A hose arm swivels on top of a post while water flows through the joint. This part is the fixed half, which guides the arm and keeps the water in.

Datum: its lower end, with heights upward.

- It screws into an M18 × 1 port, 9 mm deep, and seats on the port's flat top 7 mm above the datum. Anaerobic sealant locks this thread and keeps the water in.
- A stainless spindle turns in it: 11.95 mm up to 10.5 mm high, then 12.95 mm. Its head rests 33 mm above the datum, and a clip holds it below.
- The spindle goes in from above, with two O-rings, 1.5 mm thick in 9.6 mm grooves, at 3 and 7 mm.
- The arm loads the bearing with 12.2 N m.
- With the post tilted, the arm's weight turns it with 0.7 N m. It must stay put, but still follow the hose.
- Water at 6 bar, outdoors; 200 a year.

Brass runs well against a stainless spindle and doesn't rust, so bearing and housing can be one piece. It is turned from 22 mm hexagon bar, which leaves flats for the spanner.

The bore has two sizes. Above, 13 mm over 23 mm of length is the bearing. Below, 12 mm over 10 mm is the seal face, with a 1 mm lead-in. In their grooves the O-rings measure 12.6 mm, so they pass the upper bore without touching and are squeezed only at the end.

An M6 cross hole, 13 mm above the lower end, takes a set screw with a nylon tip that drags on the spindle. It opens into the wider bore, so its edge can't cut the rings.

The weakest section is the thread relief, 16.5 mm outside and 12 mm inside. There 12.2 N m gives about 38 MPa.

The part in CadQuery (millimetres):

```python
"""Union body. From hexagon bar; its bore is the spindle's bearing above, and the seal face below. z = 0 lies on its seat, 7 mm above its lower end."""

import math
import cadquery as cq

LEAD_IN = 0.5
UNION_THREAD, UNION_STUD, UNION_AF, UNION_HEX, UNION_D, UNION_NECK = 18, 7, 22, 11, 19, 15  # M18 x 1
SPINDLE_D = 13
SEAL_BORE, SEAL_L, SEAL_LEAD_IN = 12, 10, 1  # narrower than the bearing, so that the O-rings pass its cross hole untouched
DRAG_Z = 6

corner = UNION_AF / math.cos(math.radians(30))
bottom, top = -UNION_STUD, UNION_HEX + UNION_NECK
seal_top = bottom + SEAL_L
hex_r = (corner + 0.1) / 2
groove_r = (UNION_THREAD - 1.5) / 2

outside = [
    (UNION_THREAD / 2 - LEAD_IN, bottom),
    (UNION_THREAD / 2, bottom + LEAD_IN),
    (UNION_THREAD / 2, -2),
    (groove_r, -2),
    (groove_r, 0),
    (hex_r, 0),
    (hex_r, UNION_HEX - LEAD_IN),
    (hex_r - LEAD_IN, UNION_HEX),
    (UNION_D / 2, UNION_HEX),
    (UNION_D / 2, top - LEAD_IN),
    (UNION_D / 2 - LEAD_IN, top),
]
bore = [
    (SPINDLE_D / 2 + LEAD_IN, top),
    (SPINDLE_D / 2, top - LEAD_IN),
    (SPINDLE_D / 2, seal_top),
    (SEAL_BORE / 2, seal_top - SEAL_LEAD_IN),
    (SEAL_BORE / 2, bottom + LEAD_IN),
    (SEAL_BORE / 2 + LEAD_IN, bottom),
]

hexagon = cq.Workplane("XY", origin=(0, 0, bottom)).polygon(6, corner).extrude(top - bottom)
cross_hole = cq.Workplane("XZ", origin=(0, 0, DRAG_Z)).circle(6 / 2).extrude(-UNION_AF)

result = (
    cq.Workplane("XZ")
    .polyline(outside + bore)
    .close()
    .revolve(360, (0, 0, 0), (0, 1, 0))
    .intersect(hexagon)
    .cut(cross_hole)
)
```
